The user works a chocolate fountain with one rotary knob: off at the top, a quarter turn left to warm, a quarter turn right to warm and pump. Chocolatey fingers must be able to grip it and see where it points.

Measure from the outside of the housing, on the spindle's axis. The switch spindle is a 6 mm D, its flat 1.5 mm off centre and facing down at off. The tip stands 8.5 mm out; the flat runs back to 5.5 mm inside. A panel stands 3 mm out, with an 11 mm hole round the spindle. Two screw heads, 5.6 mm across, sit 10 mm either side and reach 4 mm out; the knob should hide them. The panel's marks start 16.9 mm from the axis.

It goes on by a push from the front, after the housing is closed. We need 50,000 a year.

A 31 mm disc covers the screws and leaves the marks in view. A grip bar 7.5 mm wide and 8.5 mm high lets slippery fingers turn it; a groove at its end points to the setting. I mould it in ABS, hollow behind, so walls stay even and the screw heads have room.

The stem has two jobs in two places. Its outer 5 mm is a D bore drawn 0.05 mm tight, which takes the torque without play. The inner 8 mm is slit and has a lead-in and, at its mouth, 0.1 mm of play, which tapers away towards the tight bore, so it starts easily. A bought spring ring with an 8 mm free bore sits on an 8.5 mm seat there and closes the slit stem on the spindle. Spread on its seat, the ring is 9.9 mm across and passes the 11 mm hole.

I estimate that the ring holds a 30 N pull, but only 6 N at the worst tolerances, so this needs a pull test.

The model, in OpenSCAD:

```openscad
// Knob. z = 0 is the back of its disc, 3.5 mm out from the housing; z points out of the housing, and y up at off.

$fn = 96;

WALL = 2;
DRAFT = 1;
KNOB_D = 31;
KNOB_H = 8;
BAR_W = 7.5;
BAR_H = 8.5;
KNOB_BACK = 3.5;
KNOB_STEM_D = 9;
KNOB_STEM_END = -8;
KNOB_GRIP = 5;
KNOB_TIGHT = 0.05;
KNOB_MOUTH = 0.1;
KNOB_LEAD = 0.3;
KNOB_RING = 3;
KNOB_RING_SEAT = 8.5;
// standard 6 mm D spindle
SPINDLE_D = 6;
SPINDLE_FLAT = 1.5;
SPINDLE_TIP = 8.5;

r = KNOB_D / 2;
under = KNOB_H - WALL;
floor_z = SPINDLE_TIP - KNOB_BACK;
eps = 0.01;

module at(z) {
    translate([0, 0, z]) children();
}

// A drafted boss or core pin from z = 0 to height, d across at its tip; its base runs on by eps.
module peg(d, height, draft = DRAFT) {
    at(-eps)
        cylinder(h = height + eps, r1 = d / 2 + (height + eps) * tan(draft), r2 = d / 2);
}

// A cone from r1 to r2 with a fillet around its top.
module rounded_cone(r1, r2, height, fillet) {
    slope = atan((r1 - r2) / height);
    centre = [r2 + fillet * tan(slope) - fillet / cos(slope), height - fillet];
    steps = 24;
    rotate_extrude()
        polygon(concat(
            [[0, 0], [r1, 0]],
            [for (i = [0 : steps])
                let (a = slope + (90 - slope) * i / steps)
                centre + fillet * [cos(a), sin(a)]],
            [[0, height]]
        ));
}

// Hull of a child set into each corner of a rectangle, for a corner radius.
module corners(size, radius) {
    hull()
        for (x = [-1, 1], y = [-1, 1])
            translate([x * (size[0] / 2 - radius), y * (size[1] / 2 - radius), 0])
                children();
}

// A rectangle that narrows from z = 0 to height; its base runs on by eps.
module tapered_rect(size, height, taper) {
    base = size + 2 * eps * tan(taper) * [1, 1];
    tip = size - 2 * height * tan(taper) * [1, 1];
    at(-eps)
        linear_extrude(height + eps, scale = [tip[0] / base[0], tip[1] / base[1]])
            square(base, center = true);
}

module spindle(height, tight = 0, taper = 0) {
    radius = (SPINDLE_D - tight) / 2;
    flat = tight / 2 - SPINDLE_FLAT;
    slope = tan(taper);
    intersection() {
        peg(2 * (radius - height * slope), height, taper);
        rotate([90, 0, 90])
            linear_extrude(2 * SPINDLE_D, center = true)
                polygon([
                    [flat - slope, -1],
                    [SPINDLE_D, -1],
                    [SPINDLE_D, height + 1],
                    [flat + (height + 1) * slope, height + 1]
                ]);
    }
}

module body() {
    bar_h = BAR_H + 1.5;
    difference() {
        union() {
            rounded_cone(r, r - 0.3, KNOB_H, 1.2);
            at(KNOB_H - 1.5)
                corners([BAR_W + 0.3, KNOB_D - 1.6], 2)
                    rounded_cone(2, 2 - bar_h * tan(4), bar_h, 1.2);
        }
        translate([0, r - 5, KNOB_H + BAR_H])
            cube([0.8, 4, 0.8], center = true); // the pointer
        peg(KNOB_D - 2 * WALL - 0.4, under, 2);
    }
}

module stem() {
    at(under)
        mirror([0, 0, 1])
            peg(KNOB_STEM_D, under - KNOB_STEM_END - KNOB_RING);
    at(KNOB_STEM_END)
        cylinder(h = under - KNOB_STEM_END + eps, d = KNOB_RING_SEAT);
}

module pockets() {
    for (y = [-1, 1])
        translate([0, y * 17.6 / 2, under])
            corners([3.8, 8], 1.2)
                peg(2 * (1.2 - BAR_H * tan(3)), BAR_H, 3);
}

difference() {
    // hollows and stem
    union() {
        body();
        stem();
    }
    pockets();
    at(floor_z - KNOB_GRIP)
        spindle(KNOB_GRIP, KNOB_TIGHT);
    at(KNOB_STEM_END)
        spindle(floor_z - KNOB_GRIP - KNOB_STEM_END, -KNOB_MOUTH, 0.5);
    at(KNOB_STEM_END)
        spindle(1, -KNOB_MOUTH - 2 * KNOB_LEAD, 30);

    // slit, so that a spring ring closes the stem on the spindle
    at(KNOB_STEM_END)
        tapered_rect([KNOB_STEM_D + 2, 1.4], -KNOB_STEM_END, DRAFT);
    translate([0, 0.4, floor_z])
        tapered_rect([3.6, 3.6], BAR_H + 1, 1);
}
```
